A bench-mounted printing press needs a cross foot under one end of its central tube.

- The tube is 88.9 mm wide and its underside is 50 mm above the bench. The foot is welded to it.
- Along the press there is room from 100 to 225 mm from the spindle.
- Worst load is 750 N downwards: the press's own weight plus squeegee pressure on an overhanging platen.
- Two M8 bolts hold it to the bench, at least 400 mm apart across the press. They must be reachable from straight above with the press assembled.
- Hands and shirts pass close to its ends.
- Print-room inks and solvents.
- Quantity: 500 a year.

A channel folded from 2.66 mm S235 sheet gives a flat top to weld to the tube and a flat sole for the bench, in one laser-cut blank with two bends. It is 50 mm high with 34 mm flanges. Directly under the tube the web carries 750 / (88.9 x 2.66) = 3.2 MPa in compression. It stands at one edge of the flange, so the load bends it too: taken at mid-flange, 15.7 mm from the middle of the web, it adds 750 x 15.7 x 6 / (88.9 x 2.66 x 2.66) = 112 MPa. Together that is under half of the 235 MPa yield, so thicker sheet is not needed.

Access to the bolts shapes the ends. The sole is 524 mm long but the top flange only 440. The 9 mm holes, 480 mm apart, therefore lie 20 mm beyond the top flange, and a spanner drops straight onto them. The web joins the two lengths with a 75 mm arc, and the flange corners are rounded by 5 mm, so nothing sharp faces hands or cloth. The holes stand 20 mm from the web, clear of the bend. Powder coat goes on after welding.

The part in CadQuery (millimetres):

```python
"""Near foot.

x runs across the press and z up from the bench. The web's outer face lies on y = 0,
184 mm from the spindle; the flanges point along +y, towards the spindle.
"""

import cadquery as cq

M8_HOLE = 9
FOOT_L, FOOT_TOP_L, FOOT_H, FOOT_W, FOOT_T, FOOT_ARC, FOOT_CORNER = 524, 440, 50, 34, 2.66, 75, 5
BENCH_HOLES, FLANGE_HOLE = 480, 20  # for bolting the press down: apart, and from the foot's web


def foot_outline(height):
    """The foot from the front, with both ends of the web rounded off between its bends."""
    low, high = 2 * FOOT_T, height - 2 * FOOT_T
    return (
        cq.Workplane("XZ")
        .moveTo(-FOOT_L / 2, 0)
        .lineTo(FOOT_L / 2, 0)
        .lineTo(FOOT_L / 2, low)
        .radiusArc((FOOT_TOP_L / 2, high), -FOOT_ARC)
        .lineTo(FOOT_TOP_L / 2, height)
        .lineTo(-FOOT_TOP_L / 2, height)
        .lineTo(-FOOT_TOP_L / 2, high)
        .radiusArc((-FOOT_L / 2, low), -FOOT_ARC)
        .close()
    )


height = FOOT_H

inside = (
    cq.Workplane("XY", origin=(0, FOOT_T, FOOT_T))
    .box(FOOT_L, FOOT_W, height - 2 * FOOT_T, centered=(True, False, False))
    .edges("|X and <Y")
    .fillet(FOOT_T)
)
bench_holes = (
    cq.Workplane("XY")
    .pushPoints([(-BENCH_HOLES / 2, FLANGE_HOLE), (BENCH_HOLES / 2, FLANGE_HOLE)])
    .circle(M8_HOLE / 2)
    .extrude(FOOT_T)
)

foot = (
    cq.Workplane("XY")
    .box(FOOT_L, FOOT_W, height, centered=(True, False, False))
    .edges("|X and <Y")
    .fillet(2 * FOOT_T)
    .cut(inside)
    .intersect(foot_outline(height).extrude(-FOOT_W))
    .edges("|Z and >Y")
    .fillet(FOOT_CORNER)
    .cut(bench_holes)
)

result = foot
```
